Two battery cells, 60 x 18 mm on their flat side and 34 g together, ride on top of a small quadcopter under a strap, and this part keeps them from sliding or rattling when it flips. It lies on a flat, film-covered plate. From the centre of the plate's middle window, with y along the craft, strap slots begin at x ±7.5 and run to y ±6.2. Screw heads 4 mm across lie at (±8, -28.7) and (0, 29). Windows in the plate must stay open: one of 6.6 x 8 mm in the middle, and a triangle fore and aft with corners at (0, ±21) and (±6.4, ±8.7). The cells press down with 2 N at 6 g. We need 12,000 a year.

Grip and a little give are all that is asked, so this is EPDM sheet 1.5 mm thick with adhesive on its back, cut on a steel-rule die. A flat outline with rounded corners suits that tool.

The pad is about 48 mm long and 15 mm wide, inside the cells' 60 x 18 mm, so no edge sticks out to be peeled. It narrows to 12.8 mm at the middle, which leaves the strap's slots free. Its rounded ends stop about 3 mm short of the rear screw head.

The three openings repeat the plate's windows. They save weight, and the rubber left round them is at least 2 mm wide, enough to handle and stick down in one piece. Under 2 N the pressure is tiny; the strap's own pull does the gripping.

The model, in build123d:

```python
"""Battery pad."""

import functools
from build123d import *

PAD_T = 1.5
PAD_EDGE = [(0, -28.5, 4), (7.6, -14, 3), (6.4, -4, 30)]
PAD_EYE, PAD_EYE_R = (6.6, 8), 1.5
PAD_DELTA = [(0, -21, 1.5), (6.4, -8.7, 2.2)]


def rounded(corners):
    """A face through corners (x, y, radius)."""
    with BuildSketch() as sketch:
        with BuildLine():
            Polyline([c[:2] for c in corners], close=True)
        make_face()
        for x, y, radius in corners:
            if radius:
                fillet(sketch.vertices().sort_by_distance((x, y, 0))[0], radius)
    face = sketch.face()
    return face if face.normal_at().Z > 0 else -face


def both_sides(half):
    return half + [(-x, y, r) for x, y, r in reversed(half) if x]


def aft(corners):
    return [(x, -y, r) for x, y, r in reversed(corners)]


@functools.cache
def pad_windows():
    with BuildSketch() as sketch:
        RectangleRounded(*PAD_EYE, PAD_EYE_R)
        add(rounded(both_sides(PAD_DELTA)))
        add(rounded(aft(both_sides(PAD_DELTA))))
    return sketch.sketch


with BuildPart() as pad:
    with BuildSketch():
        add(rounded(both_sides(PAD_EDGE + aft(PAD_EDGE))))
        add(pad_windows(), mode=Mode.SUBTRACT)
    extrude(amount=PAD_T)

result = pad.part
```
